This sleeve holds the adjusting needle of an air cylinder's cushion valve. Depths run inward from the body's outer face.

- Body pocket: 8.5 mm to 7.6 deep, 7.6 mm to 11.3, then 7 mm to 14.2. Cushion air enters at the floor and leaves sideways 10 deep.
- Needle: M4x0.5 with a 12° half-angle cone, closing a 1.5 mm orifice at 11.3. It opens three turns and must then stop.
- Needle at one turn open: head underside 1.3 deep; 4 mm neck to 3.5; 4.9 mm shoulder below; 3.2 x 1 O-ring from 4.0 to 5.4, needing a 5 mm gland.
- A 4.5 x 7 x 1.5 lip seal works on the 7 mm wall. It blocks outgoing air and passes incoming air.
- A 6.8 x 1 O-ring seals the 8.5 mm wall.
- Outward force at the 15 bar test: 85 N.
- Two per cylinder, 6,000 yearly.

The needle can only be made captive after it is in, so the sleeve needs a rim that can be formed over it. That calls for a ductile metal: brass C260, turned, cross-drilled and nickel plated. The thin rim is rolled in to 4.3 mm at 2.5 deep, where the needle's 4.9 mm shoulder meets it at three turns.

Outside, a band 0.035 mm over the pocket's 8.5 mm is a press fit, and a shoulder at 7.6 sets the depth. The O-ring groove lies between them.

Below, the sleeve narrows to 5.8 mm so that air can pass round it. A 6.6 mm collar backs the lip seal to within 0.2 mm of the wall, which supports its heel under pressure. The seal's groove starts at 11.8, on the plain 7 mm wall.

Outgoing air passes the 1.5 mm orifice and the needle's cone, then a 1 mm cross hole at 10.6.

The model, in build123d:

```python
"""Check seal retainer. Its origin lies in the body's outer face and z points outward, so depths are negative z."""

import math
from build123d import *

EDGE = 0.3  # broken edges and small lead-ins
POCKET_D = 8.5
POCKET_STEP = 7.6  # the retainer's shoulder
RETAINER_TOP, RETAINER_END = 3, 13.8  # a sleeve round the needle's head presses on the top
RIM_D, RIM_H = 5.8, 0.7  # a thin rim on the gland, and the length of it that is rolled in
LIP_D, LIP_END, LIP_T = 4.3, 2.5, 0.4  # as rolled into the needle's neck: the opening stop
RETAINER_PRESS, RETAINER_BAND = 0.035, 5.4  # interference, and where the pressed band ends
RETAINER_LAND_D, RETAINER_NECK_D = 8.4, 5.8
SMALL_GLAND_W = 1.4
GASKET_ROOT_D, GASKET_AT = 6.9, 5.6
BACKING_D, BACKING_AT = 6.6, 11.2  # backs the check seal's heel to within 0.2 of the wall
CHECK_ROOT_D, CHECK_AT, CHECK_GROOVE_W = 4.5, 11.8, 1.6
GLAND_D, GLAND_END, GLAND_LEAD = 5, 5.9, 0.2
NEEDLE_THREAD_D, NEEDLE_PITCH, TAPPED_END = 4, 0.5, 10.5  # M4x0.5, with the tap's lead
ORIFICE_D, ORIFICE_AT = 1.5, 11.3
CROSS_D, CROSS_AT = 1, 10.6


def half_section(*points):
    """The half section of a round piece, through (diameter, z) points."""
    with BuildSketch(Plane.XZ) as section:
        with BuildLine():
            Polyline([(d / 2, z) for d, z in points], close=True)
        make_face()
    return section.sketch


def band(d0, d1, z, width):
    """The section of a square groove."""
    return half_section((d0, z), (d1, z), (d1, z + width), (d0, z + width))


def circles(part, d, z):
    """The round edges of that diameter at that height."""
    return part.edges().filter_by(GeomType.CIRCLE).filter_by(lambda e: abs(2 * e.radius - d) + abs(e.arc_center.Z - z) < 0.01)


rolled = True

tight, small = POCKET_D + RETAINER_PRESS, EDGE / 2
if rolled:
    rim = [(GLAND_D, -LIP_END), (LIP_D, -LIP_END), (LIP_D, LIP_T - LIP_END), (RIM_D, LIP_T - LIP_END)]
else:
    top = RIM_H - LIP_END
    rim = [(GLAND_D, top - GLAND_LEAD / math.tan(math.radians(30))), (GLAND_D + 2 * GLAND_LEAD, top), (RIM_D, top)]
with BuildPart() as retainer:
    revolve(half_section(
        *rim, (RIM_D, -RETAINER_TOP), (tight - 2 * small, -RETAINER_TOP), (tight, -RETAINER_TOP - small),
        (tight, EDGE - RETAINER_BAND), (RETAINER_LAND_D, -RETAINER_BAND), (RETAINER_LAND_D, -POCKET_STEP),
        (RETAINER_NECK_D, -POCKET_STEP), (RETAINER_NECK_D, -BACKING_AT), (BACKING_D, -BACKING_AT), (BACKING_D, -CHECK_AT),
        (RETAINER_NECK_D, -CHECK_AT), (RETAINER_NECK_D, -RETAINER_END), (ORIFICE_D, -RETAINER_END), (ORIFICE_D, -ORIFICE_AT),
        (NEEDLE_THREAD_D - NEEDLE_PITCH, -ORIFICE_AT), (NEEDLE_THREAD_D - NEEDLE_PITCH, -TAPPED_END), (NEEDLE_THREAD_D, -TAPPED_END),
        (NEEDLE_THREAD_D, -GLAND_END), (GLAND_D, -GLAND_END)), Axis.Z)
    if rolled:
        fillet(circles(retainer, RIM_D, LIP_T - LIP_END), LIP_T)
    revolve(band(GASKET_ROOT_D, POCKET_D, -GASKET_AT, -SMALL_GLAND_W), Axis.Z, mode=Mode.SUBTRACT)
    revolve(band(CHECK_ROOT_D, POCKET_D, -CHECK_AT, -CHECK_GROOVE_W), Axis.Z, mode=Mode.SUBTRACT)
    with Locations((0, 0, -CROSS_AT)):  # cross hole from the needle's chamber to the room round the neck
        Cylinder(CROSS_D / 2, POCKET_D, rotation=(90, 0, 0), mode=Mode.SUBTRACT)

result = retainer.part
```
